A through axle drives two of the four wheels of a 480 kg pipe machine. Distances are from its middle, to each side.

- Two flanged bearing units, 35 mm bore, with their balls at about 120. Set screws lock their rings to the axle.
- Sprocket on one side: hub bore 35, fixed by a 10 mm cross pin at 67. Its teeth stand at 84, on a pitch circle of 152; the chain pulls about level, with 4 kN at peak torque.
- Two wheel hubs, bore 35 and 70 long, normally from 225 to 295, with keys 10 × 8 × 45. Spacer rings move each hub up to 10 mm in or out, and the key must drive it fully in every position.
- An M12 bolt and washer hold each wheel on, seated at 305.
- Torque 300 N m at peak. Wheel load up to 1.5 kN, at up to 280. Tyres 340 in diameter.
- The axle goes in from the side, through bearings and sprocket. Wet; six a year.

Every neighbour has a 35 mm bore, so the axle stays one diameter from end to end and slides through them all. Bright C45 bar has that size as bought. It is only faced to 610 mm, chamfered, tapped, keyed and cross drilled, then zinc plated. Zinc adds up to 0.02 mm to the diameter, and a bearing's bore may be 35.00 mm exactly, so the bar must measure no more than 34.98 mm before plating.

The pin hole is the weakest section. On flat ground the wheels bend the axle with 1.5 × 160 = 240 N m. With a 10 mm hole through it, the section modulus is 4,209 − 2,042 = 2,167 mm³, which gives 111 MPa. Peak torque adds about 47 MPa of shear, and bends the axle too. The chain's 3.95 kN puts 3.95 × 36 / 240 × 187 = 111 N m on the pin hole, and the tyres' grip, 0.88 kN each, puts 0.88 × 160 = 141 N m on it. When the wheels drive away from the motor's side, these add up to 252 N m, level. With the upright 240 N m they make 348 N m, or 161 MPa. Together with the shear that equals 180 MPa, and C45 yields at over 300 MPa.

The hole's edge about doubles the bending stress, to some 320 MPa, and it reverses at each turn. C45 bears that for some 10,000 turns, or 10 km at peak torque on flat ground. Peak torque lasts only moments, so for the peaks this is enough. But the wheels' weight alone leaves 2 × 111 = 222 MPa there at every turn, with or without torque. Wet, C45 bears that for some 100,000 turns, or 100 km, so the axle must be renewed every 100 km.

The keyways are centred at 260, not at the hub's middle. Keys of 45 mm then reach from 237.5 to 282.5, and the hub covers them whole whether it is set 10 mm in or 10 mm out.

M12 threads, 26 mm deep, take the end bolts.

The model, in build123d:

```python
"""Drive axle."""

from build123d import *

TRACK = 540
TAP_DRILL = {4: 3.3, 5: 4.2, 6: 5, 8: 6.8, 10: 8.5, 12: 10.2}
PITCH = {4: 0.7, 5: 0.8, 6: 1, 8: 1.25, 10: 1.5, 12: 1.75}
TRAVEL_CHAIN_X = 84
AXLE_D = 35
WHEEL_HUB_Z = (-45, 25)
KEY_X = TRACK / 2 - 10
SHORT_SPACER = 5
DRIVE_RINGS = (2, 2)
AXLE_L = TRACK + 2 * (WHEEL_HUB_Z[1] + DRIVE_RINGS[1] * SHORT_SPACER)
X = Vector(1, 0, 0)
Z = Vector(0, 0, 1)
UP = (Align.CENTER, Align.CENTER, Align.MIN)


def holes(points, along, d, depth, kind="drill", blind=False, pitch=None, sink=0):
    """Holes that start at the points. kind: drill, ream, bore or tap; a blind thread is drilled three pitches deeper; sink: across a countersink."""
    return [dict(at=Vector(p), along=Vector(along), d=d, depth=depth, kind=kind, blind=blind, pitch=pitch or PITCH.get(d), sink=sink) for p in points]


def drill(rows):
    """Cuts a table of holes into the piece that is being built."""
    for row in rows:
        lead = 0 if row["blind"] else 1
        with Locations(Plane(row["at"] - row["along"], z_dir=row["along"])):
            Cylinder(row["d"] / 2, row["depth"] + 1 + lead, align=UP, mode=Mode.SUBTRACT)
            if row["kind"] == "tap" and row["blind"]:
                Cylinder(TAP_DRILL[row["d"]] / 2, row["depth"] + 1 + 3 * row["pitch"], align=UP, mode=Mode.SUBTRACT)
            if row["sink"]:
                Cone(row["sink"] / 2 + 1, 1, row["sink"] / 2, align=UP, mode=Mode.SUBTRACT)


def keyway(z, length, width, floor):
    """Cuts a round-ended keyway along Z into the +X side of the shaft that is being built."""
    with BuildSketch(Plane((floor, 0, z), x_dir=Z, z_dir=X)) as slot:
        SlotOverall(length, width)
    extrude(slot.sketch, amount=2 * width, mode=Mode.SUBTRACT)


AXLE_KEY = (10, 8, 45, 5)  # DIN 6885 A
SPROCKET_PIN_Z = 17 - TRAVEL_CHAIN_X
AXLE_END_HOLES = [h for s in (-1, 1) for h in holes([(0, 0, s * AXLE_L / 2)], Z * -s, 12, 26, "tap", blind=True)]
AXLE_PIN_HOLES = holes([(AXLE_D / 2, 0, SPROCKET_PIN_Z)], -X, 10, AXLE_D)

with BuildPart() as axle:
    Cylinder(AXLE_D / 2, AXLE_L)
    chamfer(axle.edges().filter_by(GeomType.CIRCLE), 1)
    for s in (-1, 1):
        keyway(s * KEY_X, AXLE_KEY[2], AXLE_KEY[0], AXLE_D / 2 - AXLE_KEY[3])
    drill(AXLE_END_HOLES + AXLE_PIN_HOLES)

result = axle.part
```
